Datum: the case's front left bottom corner; x right, y back, z up, mm.
- Closes top, right side and front of a power supply 86.4 wide, 190.5 long, 38.5 high; shields it, earthed through the base.
- Base: right lip, outer face x 85.3, top z 6.5. Three noses on it point forward from y 30.4, 94.4 and 154.4, each 4 long, underside z 2.1. M3 threads at (6.5, 48), (6.5, 124), (6.5, 171), (37.7, 185), faces at z 37.5.
- Fan: 40 square, centre x 63, top z 40.2, from y 160.6 back.
- Bay: roof z 40.4. A key 2.8 wide at x 35.2 reaches down to z 33.5 and back to y 9.
- Two earthing springs at x 54.3 and 71.7, centred on y 148.8; each needs two slots 5.0 x 1.2, 11.2 apart.
- Cooling air enters the front above z 17: 750 mm² open or more.
- 500,000 a year.

The cover has to shield, carry earth and cost little, so it is 1 mm pre-galvanised steel from a progressive die, with no painting.

Three hooks, 6 mm long, curl under the base's noses after a 4 mm slide. That leaves only the four given screws, and their holes are countersunk from 3.8 to 5.2 so that the heads lie flush under the bay's roof.

The fan stands 1.7 mm above the top, so the top is cut out 40.6 wide. In front of the cut a ramp rises at 35 degrees to z 40.3, between fan and roof, and leads the fan in.

The front has thirteen windows of 9.5 x 6.9 and one 3.5 high, 882 mm² in all. The grille's right end turns back inside the wall, and a leg of it stands on the lip, which supports that end. A T-shaped notch, 3.2 wide at its neck, passes the key.

The model, in CadQuery:

```python
"""Cover."""

import math

import cadquery as cq

W, L, H = 86.4, 190.5, 38.5
T, R = 1.0, 1.0  # sheet, inside bend radius
B = R + T  # from an outside face to the end of its bend
GAP, RELIEF = 0.1, 1.2
WALL_SCREWS = [(6.5, y) for y in (48, 124, 171)]
PANEL_SCREW = (37.7, 185)
COVER_SCREWS = WALL_SCREWS + [PANEL_SCREW]
SCREW_HEAD = 5.2
SCREW_HOLE = 3.8
LIP_X, LIP_H = W - T - GAP, 6.5  # outer face and height of the base's right lip
POST_Y = (7.6, 12)  # the leg of the grille's return, which stands on the lip
HOOKS_Y = (24, 88, 148)
HOOK_L = 6
HOOK_R = 0.8
HOOK_Z = 2.4
HOOK_H = 5.4
WINDOW_W, WINDOW_H, WINDOW_PITCH, WINDOW_X, WINDOWS = 9.5, 6.9, 11.1, 11.1, 7
WINDOW_ROWS, SHORT_WINDOW, SHORT_H, GRILLE_Z = (20.2, 28.3), 2, 3.5, 17.2
KEY_X, KEY_MOUTH, KEY_W, KEY_HEAD, KEY_L, KEY_Z = 35.2, 5.2, 3.2, 6.4, 9.4, 33.1
RETURN_R, RETURN_L, SIDE_HOLE, SIDE_HOLE_AT = 0.8, 4, 2.2, (5.3, 22.2)
FAN = 40
FAN_X = 63
FAN_CUT = FAN + 0.6
RAMP_W, RAMP_Y, RAMP_L, RAMP_ANGLE = 37, 157.3, 3.3, 35  # its tip stands 0.1 above the fan
FINGER_W = 4.5
FINGER_L = 10.4
FINGERS_X, FINGER_Y = (FAN_X - 8.7, FAN_X + 8.7), 148.8
FINGER_SLOT = 1.2
JAW_PLAY = 0.2


def outline(*corners):
    """A polygon; a third number rounds that corner."""
    points = [c[:2] for c in corners]
    shape = cq.Sketch().polygon([*points, points[0]])
    for x, y, radius in (c for c in corners if len(c) == 3):
        shape = shape.vertices(cq.selectors.NearestToPointSelector((x, y, 0))).fillet(radius).reset()
    return shape


def bend(start, along, corner, t=T, r=R):
    """A quarter bend whose axis runs from start by along, and whose outside looks toward corner."""
    inner, outer = r * math.sqrt(0.5), (r + t) * math.sqrt(0.5)
    return (
        cq.Workplane(cq.Plane(origin=start, xDir=corner, normal=along))
        .moveTo(inner, -inner)
        .threePointArc((r, 0), (inner, inner))
        .lineTo(outer, outer)
        .threePointArc((r + t, 0), (outer, -outer))
        .close()
        .extrude(cq.Vector(*along).Length)
    )


left, edge, top, face_end = T + GAP, W - B, H - B, LIP_X - T - RETURN_R
corner = B + RELIEF
key_l, key_r = KEY_X - KEY_MOUTH / 2, KEY_X + KEY_MOUTH / 2
slope = math.radians(RAMP_ANGLE)
ramp_root = RAMP_Y - (R + T / 2) * math.tan(slope / 2) - T / 2

# top, with the key notch and the fan's cut-out
cut_l, cut_r, neck = FAN_X - FAN_CUT / 2, FAN_X + FAN_CUT / 2, KEY_L - 3
finger_pitch = FINGER_L + FINGER_SLOT - 2 * JAW_PLAY
finger_slots = (
    cq.Workplane("XY", origin=(0, 0, H))
    .pushPoints([(x, FINGER_Y + side * finger_pitch / 2) for x in FINGERS_X for side in (-1, 1)])
    .rect(FINGER_W + 0.5, FINGER_SLOT)
    .extrude(-T)
    .edges("|Z")
    .fillet(0.2)
)
cover = (
    cq.Workplane("XY", origin=(0, 0, H))
    .placeSketch(
        outline((left, B), (key_l, B), (KEY_X - KEY_W / 2, B + 1, 1), (KEY_X - KEY_W / 2, neck, 0.5),
                (KEY_X - KEY_HEAD / 2, neck, 1), (KEY_X - KEY_HEAD / 2, KEY_L, 1), (KEY_X + KEY_HEAD / 2, KEY_L, 1),
                (KEY_X + KEY_HEAD / 2, neck, 1), (KEY_X + KEY_W / 2, neck, 0.5), (KEY_X + KEY_W / 2, B + 1, 1), (key_r, B),
                (face_end, B), (face_end, corner, 0.8), (edge, corner), (edge, L), (cut_r, L), (cut_r, ramp_root, 0.5),
                (cut_l, ramp_root, 0.5), (cut_l, L, 1), (left, L, 1))
    )
    .extrude(-T)
    .pushPoints(COVER_SCREWS)
    .cskHole(SCREW_HOLE, SCREW_HEAD, 90, depth=T)
    .cut(finger_slots)
)

# ramp that leads the fan into the bay
tip_y, tip_z = RAMP_Y + RAMP_L * math.cos(slope), H - T / 2 + RAMP_L * math.sin(slope)
dy, dz = T / 2 * math.sin(slope), T / 2 * math.cos(slope)
miter = T / 2 * math.tan(slope / 2)
ramp = (
    cq.Workplane("YZ", origin=(FAN_X, 0, 0))
    .placeSketch(
        outline((ramp_root, H - T), (RAMP_Y + miter, H - T, R + T), (tip_y + dy, tip_z - dz),
                (tip_y - dy, tip_z + dz), (RAMP_Y - miter, H, R), (ramp_root, H))
    )
    .extrude(RAMP_W / 2, both=True)
)
cover = cover.union(ramp)

# right wall
cover = cover.union(bend((edge, corner, top), (0, L - corner, 0), (1, 0, 1)))
side_hole = (
    cq.Workplane("YZ", origin=(W, 0, 0))
    .center(*SIDE_HOLE_AT)
    .rect(SIDE_HOLE, SIDE_HOLE)
    .extrude(-T)
    .edges("|X")
    .fillet(0.5)
)
wall = (
    cq.Workplane("YZ", origin=(W, 0, 0))
    .placeSketch(
        outline((T, HOOK_Z, 1), (L, HOOK_Z, 1), (L, top), (corner, top), (corner, top - 0.8, 0.6), (T, top - 0.8, 0.6))
    )
    .extrude(-T)
    .cut(side_hole)
)
cover = cover.union(wall)
for y in HOOKS_Y:
    for side in (1, -1):
        cover = cover.union(bend((W - T - HOOK_R, y, HOOK_Z), (0, HOOK_L, 0), (side, 0, -1), r=HOOK_R))
    hook = (
        cq.Workplane("YZ", origin=(W - T - 2 * HOOK_R, 0, 0))
        .placeSketch(outline((y, HOOK_Z), (y + HOOK_L, HOOK_Z), (y + HOOK_L, HOOK_H, 1), (y, HOOK_H, 1)))
        .extrude(-T)
    )
    cover = cover.union(hook)

# grille
for x0, x1 in ((left, key_l), (key_r, face_end)):
    cover = cover.union(bend((x0, B, top), (x1 - x0, 0, 0), (0, -1, 1)))
grille = (
    cq.Workplane("XZ")
    .placeSketch(
        outline((left, top), (left, 27.5), (left + 0.9, 25.5), (left + 0.9, GRILLE_Z, 1), (face_end, GRILLE_Z), (face_end, top),
                (key_r, top), (key_r, KEY_Z, 0.5), (key_l, KEY_Z, 0.5), (key_l, top))
    )
    .extrude(-T)
)
for row, z in enumerate(WINDOW_ROWS):
    for k in range(WINDOWS):
        height = SHORT_H if (row, k) == (1, SHORT_WINDOW) else WINDOW_H
        window = (
            cq.Workplane("XZ")
            .center(WINDOW_X + k * WINDOW_PITCH, z + height / 2)
            .rect(WINDOW_W, height)
            .extrude(-T)
            .edges("|Y")
            .fillet(0.5)
        )
        grille = grille.cut(window)
cover = cover.union(grille)

# the grille's return, inside the wall
cover = cover.union(
    bend((face_end, T + RETURN_R, GRILLE_Z), (0, 0, top - RELIEF - GRILLE_Z), (1, -1, 0), r=RETURN_R)
)
grille_return = (
    cq.Workplane("YZ", origin=(LIP_X, 0, 0))
    .placeSketch(
        outline((T + RETURN_R, GRILLE_Z), (POST_Y[0], GRILLE_Z, 1), (POST_Y[0], LIP_H, 1), (POST_Y[1], LIP_H, 1),
                (POST_Y[1], GRILLE_Z + 3.5, 2), (RETURN_L, GRILLE_Z + 3.5, 0.5), (RETURN_L, top - RELIEF, 0.5),
                (T + RETURN_R, top - RELIEF))
    )
    .extrude(-T)
)
cover = cover.union(grille_return)

result = cover
```
